This gear sits on the motor that rolls a robot's forearm, and drives the first reduction. The motor's shaft is 11 mm across and 30 mm long from the mounting face, with a 4 mm key whose top lies 7 mm from the axis. The driven gear has 64 teeth of module 1 with a 20° pressure angle; its axis is 48 mm away, and its teeth lie 18.5 to 29.5 mm from the motor's face. A closed, greased pocket 37 mm across and 32.5 mm deep surrounds the part. Peak torque is 1.9 N m, and speed reaches 3,750 rpm with frequent reversals. The part must come off again for a motor change. We need 400 a year.

A centre distance of 48 mm with 64 teeth opposite leaves 2 × 48 - 64 = 32 teeth. The outside is then 34 mm, 1.5 mm clear of the pocket all round.

The teeth run from 18 to 30 mm, half a millimetre past the other gear at each end, so small errors in position cost no contact. They are 0.06 mm thinner than half the pitch, for backlash. Peak tooth force is 1.9 / 0.016 = 120 N, which bends the teeth with only about 30 MPa. Wear at 6 m/s is the greater concern, so I use 16MnCr5 and case-harden the teeth.

Toward the motor a 24 mm hub carries an M4 set screw that bears on the key. It is smaller than the 29.5 mm root circle, so the hob runs out over it freely. The keyway is broached, and the bore is ground so that the teeth run true on the shaft.

CAD program (FreeCAD, mm):

```python
"""J4 pinion."""

import math
import FreeCAD as App
import Part
from FreeCAD import Vector

SHAFT = 11
MODULE = 1
PINION_TEETH = 32
BACKLASH = 0.06
HUB, HUB_END = 24, 18
START, END = 8, 30
LEAD = 0.3
PINION_SCREW_Z, KEY_W, KEY_TOP = 13, 4, 7  # DIN 6885 key of an 11 shaft
SCREW, PITCH, THREAD = 4, 0.7, 7  # ISO metric coarse
SCREW_DRILL, SCREW_DEPTH = 3.3, 8.4
POINT = 0.18  # of the drill's diameter: 140 degrees

X, Z = Vector(1, 0, 0), Vector(0, 0, 1)


def polar(r, angle):
    return Vector(r * math.cos(math.radians(angle)), r * math.sin(math.radians(angle)), 0)


def spun(points, origin, axis):
    """A closed outline, revolved about an axis."""
    return Part.Face(Part.makePolygon(points + points[:1])).revolve(origin, axis, 360)


def flank(teeth, r):
    """Half a 20 degree involute tooth's angle at the radius r."""
    base = MODULE * teeth / 2 * math.cos(math.radians(20))
    involute = lambda a: math.tan(a) - a
    return math.degrees((math.pi / 2 - BACKLASH / MODULE) / teeth + involute(math.radians(20)) - involute(math.acos(min(1, base / r))))


def spur_teeth(teeth):
    radii = [MODULE * (teeth / 2 + h) for h in (-1.25, 0, 1.1)]
    edges = []
    for k in range(teeth):
        rise, fall, following = [[polar(r, 360 * n / teeth + side * flank(teeth, r)) for r in radii]
                                 for n, side in ((k, -1), (k, 1), (k + 1, -1))]
        edges += [
            Part.Arc(*rise).toShape(),
            Part.makeLine(rise[2], fall[2]),
            Part.Arc(*fall[::-1]).toShape(),
            Part.makeLine(fall[0], following[0]),
        ]
    return Part.Face(Part.Wire(edges))


# Turned blank, with a lead-in on every outer corner and at both ends of the bore
bore, hub, tip = SHAFT / 2, HUB / 2, MODULE * (PINION_TEETH + 2) / 2
blank = spun([Vector(r, 0, z) for r, z in (
    (hub - LEAD, START),
    (hub, START + LEAD),
    (hub, HUB_END),
    (tip - LEAD, HUB_END),
    (tip, HUB_END + LEAD),
    (tip, END - LEAD),
    (tip - LEAD, END),
    (bore + LEAD, END),
    (bore, END - LEAD),
    (bore, START + LEAD),
    (bore + LEAD, START),
)], Vector(0, 0, 0), Z)
# The seam of the turned faces lies in a tooth gap, within the keyway
blank.rotate(Vector(0, 0, 0), Z, 180 / PINION_TEETH)

pinion = blank.common(spur_teeth(PINION_TEETH).extrude(Vector(0, 0, 40)))

keyway = Part.makeBox(KEY_TOP + 0.3, KEY_W, 40, Vector(0, -KEY_W / 2, 0))
pinion = pinion.cut(keyway).removeSplitter()

# Set screw, from the hub into the keyway
set_screw = spun([Vector(hub + depth, r, PINION_SCREW_Z) for r, depth in (
    (0, 0.2),
    (SCREW / 2, 0.2),
    (SCREW / 2, -THREAD),
    (SCREW_DRILL / 2, -THREAD),
    (SCREW_DRILL / 2, -SCREW_DEPTH),
    (0, -SCREW_DEPTH - POINT * SCREW_DRILL),
)], Vector(hub, 0, PINION_SCREW_Z), X)

result = pinion.cut(set_screw).removeSplitter()
Part.show(result)
```
